Sheets of glass lean on an upright wall, 3 m long. Its frame has uprights, and this member joins them along the top.

- Datum: the wall's middle and the tops of the uprights, which all end level.
- Uprights, by distance from the middle and by width: 40 mm wide at -1,500 and 1,500; 20 mm wide at -1,375 and -1,255; 60 mm wide at 0. All but the middle one are 60 mm deep. The middle one is a thin flat and gives little support. Struts behind the wall hold the two end uprights near their tops. The 20 mm ones are held only at the foot, and give little support either.
- The frame ends at 1,520 mm on each side.
- A sheet-metal skin lies on the front and ends 40 mm above the uprights. Three M5 screws hold its upper edge, at -750, 0 and 750, 20 mm up.
- Load: 85 N backward, anywhere along the length, from a leaning sheet.
- It may bend 1 mm.
- Indoors; 60 a year.

The stretch without real support runs from one end upright to the other, 3,000 mm. The push comes from the front, so the section should be deep from front to back.

A 60 x 40 x 5 tube in S235, with its 60 mm side in that direction, has I of about 350,000 mm⁴. Under 85 N in the middle it bends 0.65 mm, about two thirds of what is allowed. Its front and back are then level with the deep uprights, and its 40 mm height brings it level with the skin's upper edge.

The 5 mm wall takes the M5 threads directly, so the skin needs no nuts or inserts. Three holes go through the front wall only, on the tube's centreline. The tube is sawn square to 3,040 mm, drilled in a jig and welded onto the uprights.

CAD program (OpenSCAD, mm):

```openscad
// Head rail. The origin is the tube's centre, 20 mm above the tops of the uprights; y points backward.

$fn = 96;

wall_half = 1530;
end_plate_t = 10;
frame_half = wall_half - end_plate_t;
stile = [40, 60, 5];
edge_screws = [-750, 0, 750];
eps = 0.01;

module rounded_rectangle(w, h, r) {
    offset(r = r)
        square([w - 2 * r, h - 2 * r], center = true);
}

// Cold-formed hollow section, EN 10219.
module tube(w, h, wall) {
    difference() {
        rounded_rectangle(w, h, 2 * wall);
        rounded_rectangle(w - 2 * wall, h - 2 * wall, wall);
    }
}

// Drilled backward from each point.
module holes(points, d, depth) {
    for (p = points)
        translate(p)
            rotate([-90, 0, 0])
                translate([0, 0, -eps])
                    cylinder(d = d, h = depth + eps);
}

difference() {
    rotate([90, 0, 90])
        linear_extrude(height = 2 * frame_half, center = true)
            tube(stile[1], stile[0], stile[2]);
    holes([for (x = edge_screws) [x, -stile[1] / 2, 0]], 5, 2 * stile[2]);
}
```
